On weak direct current, the arc between a circuit breaker's contacts makes too little field to move itself. A permanent magnet beside the contacts has to push it down into the arc chute.

- Datum: the centre of the fixed contact's face. The moving contact opens 5.5 mm to the left of it, and a runner below leads to the chute.
- A moulded pocket beside the contacts will follow the magnet's outline. Room in depth is 4.8 to 7.4 mm behind the contacts' middle plane.
- A 1.2 mm ceramic liner shields it from the arc. The magnet must stay behind it: 11.6 mm left, 2.6 mm right, 6.4 mm down and 2.5 mm up.
- The north pole must face the arc, with the line terminal, to which the fixed contact belongs, negative. Wrong insertion must be impossible.
- It must keep its magnetism close to repeated arcs, for the breaker's whole life.
- 2 million are needed a year.

Heat decides the material. Samarium-cobalt keeps its magnetism at temperatures where ordinary neodymium grades lose theirs, and only 1.2 mm of ceramic separates this magnet from the arc. It is pressed and sintered, ground to thickness, then nickel coated. A plain prism suits the press, since every side is parallel to the stroke.

The block measures 9 x 7 x 2.5 mm. Its 9 mm spans the 5.5 mm contact gap with 1.7 to 1.8 mm over at each end, so the arc lies in the field wherever it starts. Of the 7 mm height, 5.4 mm lies below the contact point, because the arc has to be pushed that way. The thickness fills the 2.6 mm of depth but for 0.1 mm.

A magnet put in back to front would drive the arc away from the chute. One corner is therefore cut off by 1.5 mm at 45°, the others only rounded by 0.5 mm. Turned over, the block doesn't enter its pocket. This helps only if the poles are right from the start: the block is magnetised through its 2.5 mm thickness, with north on the face that shows the cut corner at lower left (or upper right) when the 9 mm sides lie level.

CAD program (build123d, mm):

```python
"""Magnet.

x runs to the right and z up, from the breaker's origin: the centre of the fixed contact's face is at x = 21.8, z = 23.2.
y runs to the back, from the magnet's own north face, y = 0, which looks at the arc.
"""

from build123d import *

ADD = Mode.ADD
DRAFT = 0.5
MAGNET = [(16, 17.8), (23.5, 17.8, 0.5), (23.5, 24.8, 0.5), (14.5, 24.8, 0.5), (14.5, 19.3)]  # the cut corner lets it in one way only
MAGNET_T = 2.5


def outline(*points):
    """A face through points; a third number rounds that corner."""
    with BuildSketch() as face:
        Polygon(*[p[:2] for p in points], align=None)
        for p in points:
            if len(p) == 3:
                fillet(face.vertices().sort_by_distance(p[:2])[0], p[2])
    return face.sketch


def pad(face, y0, y1, mode=ADD, angle=DRAFT):
    """Extrudes an outline from y0 to y1, narrowing by an angle; the magnet's is 0, so its sides are parallel."""
    for f in face.faces():
        solid = Solid.extrude(Plane.XZ.offset(-y0) * f, (0, y1 - y0, 0))
        if angle:
            solid = solid.draft(solid.faces() - solid.faces().filter_by(Axis.Y), Plane((0, y0, 0), z_dir=(0, y1 - y0, 0)), angle)
        add(solid, mode=mode)


with BuildPart() as magnet:
    pad(outline(*MAGNET), 0, MAGNET_T, angle=0)

result = magnet.part
```
